The robot's fixed arm shows a joint at the elbow that isn't there. We want a round cap that looks like a pivot and hides what lies behind it: one on each arm, 600 a year, same part left and right.

Take the elbow's axis and the upper arm's flat outer face as datum. That face is a disc of 49 mm radius. On the axis there is an M4 thread whose far end is 9.8 mm behind the face. Forward of the elbow, the forearm cover starts with a plain neck, 52 mm high, from 50 to 74 mm ahead of the axis and just below the level of the face. At 74 mm the full forearm begins. The neck must not show.

The cap carries nothing but knocks from door frames and bed rails. It may stand out 30 mm at most. It is wiped daily with disinfectant.

A disc of 50 mm radius covers the arm's face with 1 mm to spare. It is 14 mm thick, and its outer edge is rounded 8 mm so that a door frame slides off it.

To look like a pivot, the front is dished: a raised centre 10 mm high, a ring groove down to 7, and a slope back up to the rim. A tongue 54 mm wide and 7 thick runs forward to 73.5 mm from the axis. It hides the 52 mm neck and stops 0.5 mm short of the forearm.

One M4 screw on the axis holds it. Its head sits in an 11 mm counterbore with 6 mm of plastic beneath, so a 16 mm screw reaches 10 mm behind the face, right through the thread.

The back is flat all over, tongue included, so the cap prints on it without supports. PETG is tough enough for knocks. It is painted afterwards.

CAD program (build123d, mm):

```python
"""Elbow cap."""

from build123d import *

ON = (Align.CENTER, Align.CENTER, Align.MIN)
CLEAR = {3: 3.4, 4: 4.5, 5: 5.5, 6: 6.6}  # ISO 273 clearance holes
ARM_X = -118
ELBOW_R = 50
CAP_H = 14
FOREARM = [(-44, -30, 28, 21, 3.5, 3.5), (-34, -36, 33, 25, 3.5, 3.5), (0, -37, 34, 27, 4, 4), (55, -38, 32, 28, 4.5, 4), (95, -38, 21, 28, 5, 4.5),
           (135, -38, 20, 26, 4.5, 4.5), (150, -36, 20, 24, 4, 4)]


def turned(profile, mode=Mode.ADD):
    """Revolves (radius, z) points about Z."""
    with BuildSketch(Plane.XZ) as section:
        Polygon(*profile, align=None)
    revolve(section.sketch, Axis.Z, mode=mode)


with BuildPart() as cap:
    Cylinder(ELBOW_R, CAP_H, align=ON)
    fillet(cap.edges().group_by(Axis.Z)[-1], 8)
    turned([(0, 10), (20, 10), (25, 7), (29, 7), (35, CAP_H), (0, CAP_H)], Mode.SUBTRACT)
    with BuildSketch():
        with Locations((FOREARM[0][0] - ARM_X - 0.5 - 18, 0)):
            RectangleRounded(36, 54, 3)
    extrude(amount=7)
    with Locations((0, 0, 10)):
        CounterBoreHole(CLEAR[4] / 2, 5.5, 4)

result = cap.part
```
